This beam carries the suction cup and the release valve of a robot's sack gripper. Distances in mm from one end, along the beam.
- Two upright plates, 80 apart, hold it between them. Each has M8 screws at 20 and 100, at the beam's mid-height.
- Cup, underneath: four M8 at 20 and 130, each 20 to either side of the middle.
- Valve, on top: M8 at 145 and 340, both 20 to one side of the middle.
- The cup pulls with 540 N; the valve weighs 0.9 kg.
- Users change cups, so the fixings should allow other places along the beam.
- Height up to 45.
- 1,000 a year.

All the fixings lie on a few straight lines: the middle of each side, and 20 mm off centre above and below. A standard slotted profile, 40 × 80 with 8 mm slots, has its slots exactly there when laid flat. Slot nuts then take every screw, nothing is drilled, and a different cup can go anywhere along the beam.

Its 80 mm width fills the space between the plates. I saw it to 350, which leaves 10 mm beyond the valve's last screw.

The load is small. The cup's 540 N is spread over four nuts, 135 N each, and acts about 75 mm from the end, between the plates' screws. Beyond these hang only the light valve and one pair of the cup's nuts.

The hollow 6063-T6 extrusion also saves weight on a part that the robot swings all day.

The part in FreeCAD (millimetres):

```python
"""Head beam. It lies along z with its middle at the origin: the brief's distances start at the end z = 175, x is up and y runs across."""

import math
import FreeCAD as App
import Part
from FreeCAD import Vector

TAP_DRILL = {3: 2.5, 4: 3.3, 5: 4.2, 6: 5, 8: 6.8, 10: 8.5, 12: 10.2, 16: 14, 20: 17.5, 24: 21}


def polar(radius, angle):
    return radius * math.cos(math.radians(angle)), radius * math.sin(math.radians(angle))


def ring(d, count, start=0):
    return [polar(d / 2, start + 360 * k / count) for k in range(count)]


def corners(x, y):
    return [(x, y), (-x, y), (-x, -y), (x, -y)]


CELL = 40
BEAM_L = 350
T_SLOT = [(4.1, 0), (4.1, 4.3), (10, 4.3), (10, 7), (4.8, 12.2)]  # half width, depth


def profile_section():
    """Outline and voids of the 40 x 80 slotted profile."""
    slot = [(-w, d) for w, d in T_SLOT] + T_SLOT[::-1]
    half = [(CELL / 2, -CELL), *[(CELL / 2 - d, y + w) for y in (-CELL / 2, CELL / 2) for w, d in slot], (CELL / 2, CELL), *[(-w, CELL - d) for w, d in slot]]
    cores = [[(x, y + middle) for x, y in ring(TAP_DRILL[8], 16)] for middle in (-CELL / 2, CELL / 2)]
    void = [(17, -7), (17, 7), (11, 7), (5, 13), (-5, 13), (-11, 7)]
    cells = [[(x + dx, y + dy) for dx, dy in corners(2.5, 2.5)] for x, y in corners(15, 35)]
    return half + [(-x, -y) for x, y in half], [*cores, void + [(-x, -y) for x, y in void], *cells]


length = BEAM_L


def prism(points):
    wire = Part.makePolygon([Vector(x, y, -length / 2) for x, y in points + points[:1]])
    return Part.Face(wire).extrude(Vector(0, 0, length))


outline, voids = profile_section()
result = prism(outline).cut([prism(void) for void in voids])
Part.show(result)
```
